A 9 g servo that lifts a small robot's fork needs this bracket, 10,000 a year. The datum is on the flat plate it stands on, right below the servo's axis. That axis runs across, 10 mm up, with the shaft to the left. The servo's body is 12 mm high and reaches from 17 mm ahead to 5.5 mm behind. Its tabs seat on a plane 3 mm left, with M2.5 screws 19.75 mm ahead and 8.25 mm behind. Its lead leaves the rear end, so the servo can only be lowered in from above. The plate has two pegs, 2 mm across and 0.8 mm high, 14 mm ahead and 6.5 mm behind, and two M3 screws that come up 3.5 mm, 7.5 mm ahead and at zero; all four lie 7.5 mm right. A 3.2 mm hole in the plate, 20.3 mm ahead and 4.5 mm right, has to go on through the bracket. Two pivot posts with 4.45 mm knurls sit on a face 18.5 mm right, 10 and 26 mm up, and take up to 22 N each. The servo stalls at 0.2 N m.

The servo has to come in from above, so its tabs rest on two separate posts with an open gap of 23 mm, 0.25 mm wider than the body at each end. The posts fold up on one side of a floor, and a full upright for the pivots folds up on the other. It is one stamping of 1.5 mm 5052-H32 from a progressive die.

At stall the servo's torque puts 200 / 28 = 7 N on each tab screw, and the arm's pull adds some tens of newtons. Even so I can tap M2.5 straight into the sheet: 3.3 turns in aluminium hold several hundred, and the servo leaves no room for a collar.

The floor's M3 threads get collars 0.6 mm high, for 4.2 turns. Their tops and the screws' ends stay below the servo, which begins 4 mm up. Holes of 2.1 mm fit the pegs and keep the pivots in line with the rest of the arm. The posts' holes are 4.2 mm, for the knurls to bite.

The part in CadQuery (millimetres):

```python
"""Servo base. Floor with the right upright and two posts for the servo's tabs. Origin: on its underside, below the servo's axis."""

import cadquery as cq
from math import atan2, degrees, dist, sqrt, tan

M3 = 3
M3_CLEAR = 3.2
M25 = 2.5
TYRE_R = 21
MOTOR_H = 10
BOARD_TOP = TYRE_R - MOTOR_H / 2
PILLAR_H = 15
T = 1.5
BEND_R = T
COLLAR_D, COLLAR_H = M3 + T, 0.6  # tapped collars, as high as the metal of the 2.5 core hole gives: 4.2 turns that bear 1.5 kN
POST_HOLE = 4.2
DECK_Z = BOARD_TOP + PILLAR_H
PIVOT_Y, PIVOT_Z, PIVOT_GAP, CHEEK_X = -51, 42.5, 16, 17
UPRIGHT_R, UPRIGHT_SHOULDER_Z, UPRIGHT_SLOT_W = 5, 45.5, 2.5
UPRIGHT_SLOTS = [((-57, 54), (-69, 43.5)), ((-57, 47), (-66.5, 39.5))]
RELIEF = 1
DECK_HOLES = [(-4.5, -71.3), (10.3, -72.3)]
BASE_FRONT = -74.5
BASE_X = -7.5
BASE_SCREWS = [(BASE_X, -58.5), (BASE_X, -51)]
BASE_PEGS = [(BASE_X, -65), (BASE_X, -44.5)]
PEG_D = 2
PEG_PLAY = 0.1
SERVO_SEAT_X, SERVO_L, SERVO_W, SERVO_NOSE = 3, 22.5, 12, 5.5
SERVO_HOLES = 28
SERVO_MID = SERVO_NOSE - SERVO_L / 2
SERVO_SCREWS = [(PIVOT_Y + SERVO_MID + s * SERVO_HOLES / 2, PIVOT_Z) for s in (-1, 1)]


def rounded(corners):
    """A face through (x, y, radius) corners."""
    points = [c[:2] for c in corners]
    face = cq.Sketch().polygon([*points, points[0]])
    for x, y, radius in corners:
        if radius:
            face = face.vertices(cq.selectors.NearestToPointSelector((x, y, 0))).fillet(radius).reset()
    return face


def slot(face, a, b, width):
    """Cut a round-ended bar between two centres out of the face."""
    angle = degrees(atan2(b[1] - a[1], b[0] - a[0]))
    return face.push([((a[0] + b[0]) / 2, (a[1] + b[1]) / 2)]).slot(dist(a, b), width, angle, mode="s").reset()


def bend(x, toward, y0, y1):
    """A right-angled bend about an axis at x, from the floor up to the side toward (-1 or 1); from y0 to y1."""
    inner, outer = BEND_R, BEND_R + T
    c = sqrt(0.5)
    return (
        cq.Workplane("XZ", origin=(x, y1 - PIVOT_Y, T + BEND_R))
        .moveTo(0, -inner)
        .lineTo(0, -outer)
        .threePointArc((toward * outer * c, -outer * c), (toward * outer, 0))
        .lineTo(toward * inner, 0)
        .threePointArc((toward * inner * c, -inner * c), (0, -inner))
        .close()
        .extrude(y1 - y0)
    )


def upright_corners(front, foot):
    """Round top, slope and front edge of the upright, in (y, z)."""
    top = (PIVOT_Y, PIVOT_Z + PIVOT_GAP)
    dy, dz = top[0] - front, top[1] - UPRIGHT_SHOULDER_Z
    slope = atan2(dz, dy) + atan2(UPRIGHT_R, sqrt(dy * dy + dz * dz - UPRIGHT_R**2))
    rear = PIVOT_Y + UPRIGHT_R
    return [(rear, UPRIGHT_SHOULDER_Z + (rear - front) * tan(slope), UPRIGHT_R), (front, UPRIGHT_SHOULDER_Z, 3), (front, foot, 0)]


def side(x):
    """A workplane in (y, z) at x."""
    return cq.Workplane("YZ", origin=(x, -PIVOT_Y, -floor_z))


floor_z, middle = DECK_Z + T, PIVOT_Y + SERVO_MID
foot, rear, upright_rear = floor_z + T + BEND_R, 2 * middle - BASE_FRONT, PIVOT_Y + UPRIGHT_R
right, left = BEND_R - CHEEK_X, SERVO_SEAT_X - T - BEND_R
posts = [(BASE_FRONT, middle - SERVO_L / 2 - 0.25), (middle + SERVO_L / 2 + 0.25, rear)]

floor = rounded([
    (right, BASE_FRONT, 0), (left, BASE_FRONT, 0), (left, posts[0][1], 0), (left - 2 * RELIEF, posts[0][1], 0.9),
    (left - 2 * RELIEF, posts[1][0], 0.9), (left, posts[1][0], 0), (left, rear, 0),
    (right + 2 * RELIEF, rear, 2), (right + 2 * RELIEF, upright_rear, 0.9), (right, upright_rear, 0),
])
base = (
    cq.Workplane("XY", origin=(0, -PIVOT_Y, 0))
    .placeSketch(floor)
    .extrude(T)
    .copyWorkplane(cq.Workplane("XY", origin=(0, -PIVOT_Y, T)))
    .pushPoints(BASE_SCREWS)
    .circle(COLLAR_D / 2)
    .extrude(COLLAR_H)
    .pushPoints(BASE_SCREWS)
    .circle(M3 / 2)
    .cutThruAll()
    .pushPoints(DECK_HOLES[:1])
    .circle(M3_CLEAR / 2)
    .cutThruAll()
    .pushPoints(BASE_PEGS)
    .circle((PEG_D + PEG_PLAY) / 2)
    .cutThruAll()
)

upright = rounded([(upright_rear, foot, 0), *upright_corners(BASE_FRONT, foot)])
for a, b in UPRIGHT_SLOTS:
    upright = slot(upright, a, b, UPRIGHT_SLOT_W)
upright = upright.push([(PIVOT_Y, PIVOT_Z), (PIVOT_Y, PIVOT_Z + PIVOT_GAP)]).circle(POST_HOLE / 2, mode="s").reset()
base = base.union(bend(right, -1, BASE_FRONT, upright_rear))
base = base.union(side(-CHEEK_X - T).placeSketch(upright).extrude(T))

for (y0, y1), screw in zip(posts, SERVO_SCREWS):
    r0, r1 = (2, 1) if y0 < middle else (1, 2)
    top = PIVOT_Z + SERVO_W / 2
    post = rounded([(y0, foot, 0), (y1, foot, 0), (y1, top, r1), (y0, top, r0)])
    post = post.push([screw]).circle(M25 / 2, mode="s").reset()
    base = base.union(bend(left, 1, y0, y1))
    base = base.union(side(SERVO_SEAT_X - T).placeSketch(post).extrude(T))

result = base
```
